A servo arm draws the bolt that holds an aircraft's parachute hatch. Between arm and bolt goes a small follower that turns the arm's swing into a straight pull.

- It is clamped to the arm's face by an M3 screw whose head is 5.7 mm across.
- The bolt is stainless sheet, 3 mm thick, running 0.6 mm off the arm's face. Its cross slot is 5.2 mm wide.
- The follower is pushed through the slot from the far side, after arm and bolt are in place, and must leave the bolt free to slide.
- Force: 68 N lasting, 206 N with the servo stalled.
- It moves rarely, but has to work after months of damp and dust, without grease.
- One per aircraft, 120 a year.

Brass C360 slides on stainless steel without grease and doesn't rust fast, which matters for a latch that may wait months for its one job. It also turns cleanly from bar.

The follower is a plain bush, 5 mm outside, so it has 0.2 mm of play in the slot. The slot's flank is flat, so the two touch along a line 3 mm long. By Hertz's formula the pressure there peaks at about 460 MPa under the lasting 68 N and at about 800 MPa with the servo stalled. Half-hard C360 yields at about 310 MPa, and in a line contact it bears some 1.8 times that, about 550 MPa. So the lasting force leaves no mark on the bush. The bolt's sheet, if annealed, may yield at only 210 MPa and then bears about 380 MPa, so even the lasting force can mark the slot's flank. After a stall the mark, on bush or flank, is about 0.1 mm wide and less than 0.001 mm deep, which is nothing beside the play. The 3.1 mm bore passes the M3 screw and leaves a wall of 0.95 mm.

Its length is 5 mm. The bolt takes up the space from 0.6 to 3.6 mm off the arm, so 1.4 mm remains under the screw's head. The screw can therefore be tightened fully without pinching the bolt, while its head, wider than the slot, keeps the bolt from coming off.

The end that goes in first has a 0.4 mm chamfer to find the slot.

The part in build123d (millimetres):

```python
"""Latch roller. Clamped to the servo's arm; it slides in the bolt's slot."""

from build123d import *

ADD = Mode.ADD
ROLLER = (5, 5)
ROLLER_BORE = 3.1
ROLLER_LEAD = 0.4


def polygon(points, radius=0, grow=0):
    """A flat outline with round corners."""
    turn = sum(a[0] * b[1] - a[1] * b[0] for a, b in zip(points, [*points[1:], points[0]]))
    with BuildSketch() as outline:
        Polygon(*(points if turn > 0 else points[::-1]), align=None)
        if radius:
            fillet(outline.vertices(), radius)
        if grow:
            offset(amount=grow)
    return outline.sketch


def turned(profile, axis=Axis.Z, mode=ADD):
    """A profile of (radius, height) revolved about z, or of (radius, y) about y."""
    revolve((Plane.XZ if axis == Axis.Z else Plane.XY) * polygon(profile), axis, mode=mode)


with BuildPart() as roller:
    bore, outside, length = ROLLER_BORE / 2, ROLLER[0] / 2, ROLLER[1]
    turned([(bore, 0), (outside - ROLLER_LEAD, 0), (outside, ROLLER_LEAD), (outside, length), (bore, length)])

result = roller.part
```
